Design the inner face of a laboratory freezer's door. Foam is poured behind it and bonds to it. Heights are from the door's underside, widths from its centre line, depths from the door's back plane.

- **Door shell:** open at the back, 592.8 mm wide inside, from 2.5 to 719 mm up.
- **Gasket:** held by four straight plastic channels, bonded in. Each is 11.8 mm wide at the back plane, 8 mm deep, and narrows by 8° a side. Their centre lines run 281 mm either side, and 13 and 708 mm up.
- **Cabinet:** its front is 16 mm behind the back plane. The mouth is 514 mm wide, from 40 to 677 mm up.
- **Drawers:** their grips start 47 mm behind the back plane. Cold air must be able to sink between them and the door.

The door swings on a pin 281 mm right of centre, 22 mm in front of the back plane. The inner side sees −35 °C, detergent and 70% ethanol. 2,000 a year.

One large, thin shell at 2,000 a year suits vacuum forming, whose moulds are cheap. I use HIPS, 1.35 mm thick: it forms well and stays tough in the cold. Ethanol can craze it under stress, so that must be tested.

The sheet is 592.4 × 716.1 mm and drops into the shell with 0.2 mm to spare at each edge.

A groove runs round it, 12 mm wide and 8 mm deep, with walls sloping 8°. They match the channels and release from the mould; an undercut to grip the gasket directly would not.

Inside the groove the middle rises 28 mm, which adds foam where the cabinet is open. It enters the mouth by 12 mm with about 7 mm clear all round. Its free edge moves only about 1 mm sideways as it swings out. To the drawer grips 19 mm remains for the air.

Eight hollows, 3 mm deep, stiffen the large flat face. Edges and corners are rounded, so the sheet thins less there. The program draws an even wall, but forming stretches the sheet: across the groove 16.9 mm of it becomes 27.3 mm, so 1.35 mm falls to about 0.8 mm on average. There the foam and the bonded channels back it.

The part in build123d (millimetres):

```python
"""Door liner. The door's underside is at z = 49 and its back plane at y = -16; +y points into the cabinet."""

from functools import cache
from math import radians, tan
from build123d import *

HALF = 298.5
SKIN = 0.6
SEAM = 0.2
WALL = 2.5
DOOR_HALF = 297
DOOR_Y = -60
DOOR_BACK = -16
DOOR_Z = (49, 812)
TROUGH_Z, DOOR_LINER_T = 768, 1.35
SEAL_X, SEAL_Z, GROOVE_W, GROOVE_H = 281, (62, 757), 12, 8
PLUG_HALF, PLUG_Z, PLUG_Y = 252, (94, 721), 12
RIB_Z, RIB_PITCH, RIBS = 166, 71, 8
X, Y, Z = Vector(1, 0, 0), Vector(0, 1, 0), Vector(0, 0, 1)
CUT, KEEP = Mode.SUBTRACT, Mode.INTERSECT


def span(half, middle=0):
    return middle - half, middle + half


def block(x, y, z, along="z", r=0, taper=0, mode=Mode.ADD):
    """A rectangle, extruded from the first limit of one axis to the second."""
    k = "xyz".index(along)
    (start, end), u, v = ((x, y, z) * 2)[k:k + 3]
    n, a, b = ((X, Y, Z) * 2)[k:k + 3]
    plane = Plane(n * start + a * sum(u) / 2 + b * sum(v) / 2, x_dir=a, z_dir=n * (end - start))
    with BuildPart() as pad:
        with BuildSketch(plane):
            size = abs(u[1] - u[0]), abs(v[1] - v[0])
            RectangleRounded(*size, r) if r else Rectangle(*size)
        extrude(amount=abs(end - start))
        if taper:
            draft(pad.faces().filter_by(plane, reverse=True), plane, taper)
    add(pad.part, mode=mode)


def sharp_edges(part):
    normals = {}
    for face in part.faces():
        for edge in face.edges():
            normals.setdefault(edge, []).append(face.normal_at(edge @ 0.5))
    return ShapeList(edge for edge, n in normals.items() if n[0].dot(n[-1]) < 0.95)


DOOR_IN, SKIN_Z = DOOR_HALF - SKIN, (DOOR_Z[0] + WALL, DOOR_Z[1] - WALL)


def edges_at(part, y):
    return [e for e in sharp_edges(part) if abs(e.center().Y - y) < 0.01 and abs(e.center().X) < HALF and 30 < e.center().Z < 790]


@cache
def door_face(t=0):
    """The space on the cabinet's side of the liner, grown by t toward the foam: with the gasket groove and the hollows, less the raised middle (plug)."""
    base, crest, plug, slope = DOOR_BACK - t, DOOR_BACK - GROOVE_H - t, PLUG_Y - t, 8
    grow = t * tan(radians(45 - slope / 2))
    outer = GROOVE_W / 2 + grow
    inner = outer - GROOVE_H * tan(radians(slope))
    with BuildPart() as face:
        block(span(SEAL_X + outer), (base, crest), (SEAL_Z[0] - outer, SEAL_Z[1] + outer), "y", 5 + grow, slope)
        block(span(SEAL_X - inner), (crest, base), (SEAL_Z[0] + inner, SEAL_Z[1] - inner), "y", 5 - grow, slope, CUT)
        block(span(320), (base, PLUG_Y + 5), (25, 795))
        fillet(edges_at(face.part, crest), 2.8 + t)
        fillet(edges_at(face.part, base), 2.8 - t)
        block(span(PLUG_HALF - grow), (base, plug), (PLUG_Z[0] + grow, PLUG_Z[1] - grow), "y", 14 - grow, slope, CUT)
        fillet(edges_at(face.part, base), 6 + t)
        fillet(edges_at(face.part, plug), 6 - t)
        for k in range(RIBS):
            block(span(180), (plug, plug - 3), span(20, RIB_Z + k * RIB_PITCH), "y", 12, 68)
        fillet(edges_at(face.part, plug) + edges_at(face.part, plug - 3), 12)
    return face.part


with BuildPart() as liner:
    add(door_face(DOOR_LINER_T))
    block(span(DOOR_IN - SEAM), (DOOR_Y, PLUG_Y + 1), (SKIN_Z[0] + SEAM, TROUGH_Z - SEAM), mode=KEEP)
    add(door_face(), mode=CUT)

result = liner.part
```
